- Where a servo's lead leaves the housing, this part keeps dust out and saves the wires from a sharp bend.
- Lead: three wires side by side, 3.9 x 1.3 mm in all, threaded through before its end is soldered.
- Housing: a 1 mm end wall with a notch of 5.4 x 2.7 mm, split between two mouldings that close on the part from above and below.
- Datum is the wall's outer face. A circuit board begins 4.6 mm inside it; mounting ears overhead reach 7.5 mm out.
- Pulls and wiggling by hand; grease and grit.
- 30,000 a year.

Grease inside the housing and a part that must seal by squeeze both point to NBR rubber. It is pressed between two mould halves that part in the plane of the lead, round a blade that leaves the slot.

The neck is 5.7 x 3 mm, 0.3 mm more than the notch each way, so closing the housing squeezes it tight. The slot is 3.7 x 1.1 mm, 0.2 mm under the lead, and grips it.

A flange on each side of the wall, 7.6 x 4.6 mm and 0.9 mm thick, covers the notch and takes pulls in both directions. The inner one ends about 2 mm behind the outer face, well short of the board.

Outside, a tail tapers from 6.8 x 3.8 mm to 5.7 x 3 mm and ends about 5.5 mm from the wall, under the ears. It grows softer toward its tip, so the lead bends in a curve and not at an edge.

The part in CadQuery (millimetres):

```python
"""Grommet. Along +x from the outer face of the case, round the flat lead."""

from math import radians, tan
import cadquery as cq

CASE_L = 40.7
DRAFT = 0.5
EAR_Z = 31.8
WALL = 1
LEAD_Z = 4.3
GROMMET_END_X, GROMMET_NECK, GROMMET_ROOT, GROMMET_FLANGE, FLANGE_T = 25.6, (5.7, 3), (6.8, 3.8), (7.6, 4.6), 0.9
LEAD_SLOT = (3.7, 1.1)
GROMMET_NECK_L, GROMMET_R, FLANGE_R = WALL + 0.05, 0.8, 0.6
GROMMET_X = CASE_L / 2 - (EAR_Z - LEAD_Z - GROMMET_FLANGE[1] / 2) * tan(radians(DRAFT))

flange = cq.Sketch().rect(*GROMMET_FLANGE).vertices().fillet(FLANGE_R).reset()
root = cq.Sketch().rect(*GROMMET_ROOT).vertices().fillet(GROMMET_R).reset()
end = cq.Sketch().rect(*GROMMET_NECK).vertices().fillet(GROMMET_R).reset()

neck = cq.Workplane("YZ").rect(*GROMMET_NECK).extrude(-GROMMET_NECK_L)
outer_flange = cq.Workplane("YZ").placeSketch(flange).extrude(FLANGE_T)
inner_flange = (
    cq.Workplane("YZ")
    .workplane(offset=-GROMMET_NECK_L - FLANGE_T)
    .placeSketch(flange)
    .extrude(FLANGE_T)
)
sleeve = (
    cq.Workplane("YZ")
    .workplane(offset=FLANGE_T)
    .placeSketch(root, end.moved(cq.Location((0, 0, GROMMET_END_X - GROMMET_X - FLANGE_T))))
    .loft()
)
lead = cq.Workplane("YZ").slot2D(*LEAD_SLOT).extrude(GROMMET_END_X, both=True)

result = neck.union(outer_flange).union(inner_flange).union(sleeve).cut(lead)
```
